- Rear right corner trim under a robot's roof. It joins the roof to the body and holds the roof's tail down.
- Datum: x forward from the wheels' middle, y outward to the right, z from the ground.
- Roof panel: 3 mm thick, bonded on from above; its edge runs from y 183 at x -196 to y 178 at x -318, at about z 425 to 442.
- Body panel and side window below: top edge z 309 at x -360, 315 at x -233, then rising towards 410 at x -98. Leave a 1 mm seam.
- Front neighbour: 1 mm seam along x -196 down to z 408, then sloping to x -140, z 367. Rear neighbour: bonded at y 150.
- Outside at the rear corner: x -312 at z 300, -301 at z 386, -322 at z 400.
- Frame deck: top at z 270, hole for an M4 screw from below at x -278, y 174.
- Load: 100 N upward at the roof's corner. Outdoors. 100 a year.

The outside draws in to x -301 and then steps out to -322 within 14 mm of height. That eave is an undercut, and a ledge and a leg lie behind it. No sheet would leave a form with this shape, so the trim is printed in PA12 and painted.

The wall is 3 mm thick, measured level. At the tail the eave runs out about 20 mm in 14 mm of height, so only 1.7 mm is left there square to its face. It carries little: the 100 N run down the steep side wall to the leg. A 3 mm ledge under the roof panel gives the adhesive a broad seat. Along the lower edge runs a rib 4 mm high that reaches 8 mm in from the outside, so the long free edge stays straight above the body seam.

Two seams slope, and 1 mm along x or z would leave them too narrow there: square to the edges, 0.6 mm at the front and 0.8 mm over the side window. So these two edges are set back by a further 0.4 and 0.2 mm, and both seams are 1 mm wide square to their edges.

The leg reaches down to the deck at z 270. It is 14 x 16 mm at the foot, with a 5 mm hole, 8 deep, for a melted-in M4 brass insert: the 100 N go into a metal thread. Above z 319 the leg slants outward into the wall.

CAD program (CadQuery, mm):

```python
"""Quarter right. Here y runs to the robot's left, so the part lies at negative y."""

import cadquery as cq

SKIN = 3  # wall of the formed shells
BOND = 0.2
SEAM = 1  # gap between two panels
COWL_PLANS = [
    (300, -334, (-327, 166), (-312, 208), 218, (312, 211), 333),
    (386, -320, (-314, 152), (-301, 192), 202, (312, 194), 333),
    (400, -340, (-334, 160), (-322, 188), 199, (312, 191), 333),
    (490, -356, (-350, 146), (-338, 171), 182, (312, 174), 333)]
COWL_CORNER = 14
ROOF_ROWS = [(-370, 414, 434), (-270, 434, 455), (-150, 447, 468), (-25, 449, 472), (100, 438, 464), (220, 419, 447), (350, 388, 408)]  # x, z at the edge, z in the middle
ROOF_HALF, ROOF_SEAM_X, ROOF_TAIL_X = 183, -196, -322
SHOULDER = [(-360, 310), (-233.32, 316), (-98, 411.22), (270, 387), (335, 390)]  # lower edge of the roof's skirt; over the side window its seam is 1 square to the slope
COWL_SEAM = [(ROOF_SEAM_X, 500), (ROOF_SEAM_X, 407.5), (-140.7, 367)]  # the slope is set back, so that this seam too is 1 square to it
SKIRT_SOLID_X = 296  # the channel over the skirt's rib ends here, and the front corner is solid
HOOP_HALF = 156
SPOILER_HALF = 150
DECK_Z = 270
QUARTER_BOLT = (-278, 174)


def prism(view, points, start=-450.0, end=450.0):
    """A polygon run square to its view."""
    return cq.Workplane(view).workplane(offset=start).polyline(points).close().extrude(end - start)


def block(x, y, z):
    """A box between pairs of coordinates."""
    return (
        cq.Workplane("XY", origin=(x[0], y[0], z[0]))
        .box(x[1] - x[0], y[1] - y[0], z[1] - z[0], centered=False)
    )


def plan(z, tail, tail_corner, rear, middle, front, nose, inset):
    """One level of a lofted body: bowed tail, flanks and nose with straight facets between."""
    outline = (
        cq.Workplane("XY", origin=(0, 0, z))
        .moveTo(tail_corner[0], -tail_corner[1])
        .threePointArc((tail, 0), tail_corner)
        .lineTo(*rear)
        .threePointArc((0, middle), front)
        .threePointArc((nose, 0), (front[0], -front[1]))
        .threePointArc((0, -middle), (rear[0], -rear[1]))
        .close()
        .val()
    )
    level = cq.Face.makeFromWires(outline)
    level = level.fillet2D(COWL_CORNER, level.Vertices()).outerWire()
    return level.offset2D(-inset)[0] if inset else level


def cowl(inset):
    return cq.Workplane(obj=cq.Solid.makeLoft([plan(*row, inset) for row in COWL_PLANS], True))


def dome(inset):
    """All that lies under the crowned roof."""
    half, floor = 230, 290
    sections = []
    for x, edge, middle in ROOF_ROWS:
        low = middle - (middle - edge) * (half / 187) ** 2 - inset * 1.05
        sections.append(
            cq.Workplane("YZ", origin=(x, 0, 0))
            .moveTo(-half, low)
            .threePointArc((0, middle - inset * 1.02), (half, low))
            .lineTo(half, floor)
            .lineTo(-half, floor)
            .close()
            .val()
        )
    return cq.Workplane(obj=cq.Solid.makeLoft(sections))


def roof_trim():
    """The roof's outline, grown by half a seam and run upward."""
    corner, tip = COWL_PLANS[2][5][0], COWL_PLANS[2][6]
    return (
        cq.Workplane("XY", origin=(0, 0, 300))
        .moveTo(corner + 1.5, -ROOF_HALF)
        .threePointArc((tip, 0), (corner + 1.5, ROOF_HALF))
        .lineTo(ROOF_SEAM_X, ROOF_HALF)
        .lineTo(ROOF_TAIL_X + 4, ROOF_HALF - 5)
        .lineTo(ROOF_TAIL_X - 6, 160)
        .threePointArc((ROOF_TAIL_X - 13, 0), (ROOF_TAIL_X - 6, -160))
        .lineTo(ROOF_TAIL_X + 4, -(ROOF_HALF - 5))
        .lineTo(ROOF_SEAM_X, -ROOF_HALF)
        .close()
        .offset2D(SEAM / 2)
        .extrude(220)
    )


def above(lift):
    return prism("XZ", [*((x, z + lift) for x, z in SHOULDER), (335, 500), (-360, 500)])


def roof_skirt():
    """The band round the roof, with a ledge that the roof panels are bonded on and a rib along its foot."""
    under_ledge = dome(2 * SKIN + BOND)
    channel = above(4).intersect(block((-400, SKIRT_SOLID_X), (-260, 260), (280, 520)))
    return (
        cowl(0).intersect(dome(0))
        .cut(cowl(SKIN).intersect(under_ledge).intersect(channel))
        .cut(cowl(8).intersect(under_ledge))
        .cut(roof_trim().cut(dome(SKIN + BOND)))
        .cut(block((-305, 340), (-HOOP_HALF - 1, HOOP_HALF + 1), (280, 520)))
        .intersect(above(0))
    )


def before_seam(gap):
    return prism("XZ", [*((x + gap, z) for x, z in COWL_SEAM), (340, COWL_SEAM[-1][1]), (340, 500)])


def make_quarter_left():
    trim = (
        roof_skirt()
        .intersect(block((-400, -140), (SPOILER_HALF + SEAM / 2, 260), (300, 500)))
        .cut(before_seam(-SEAM / 2))
    )
    x, y = QUARTER_BOLT  # a leg holds the roof's tail down on the frame's deck
    leg = prism(
        "YZ",
        [(y - 8, DECK_Z), (y + 8, DECK_Z), (y + 8, 319), (230, 319), (230, 380), (y + 16, 380), (y - 8, 325)],
        x - 7, x + 7,
    ).intersect(cowl(1.5).union(block((x - 7, x + 7), (y - 8, y + 8), (DECK_Z, 319))))
    bolt_hole = cq.Workplane("XY", origin=(x, y, DECK_Z)).circle(5 / 2).extrude(8)
    return trim.union(leg).cut(bolt_hole)


result = make_quarter_left().mirror("XZ")
```
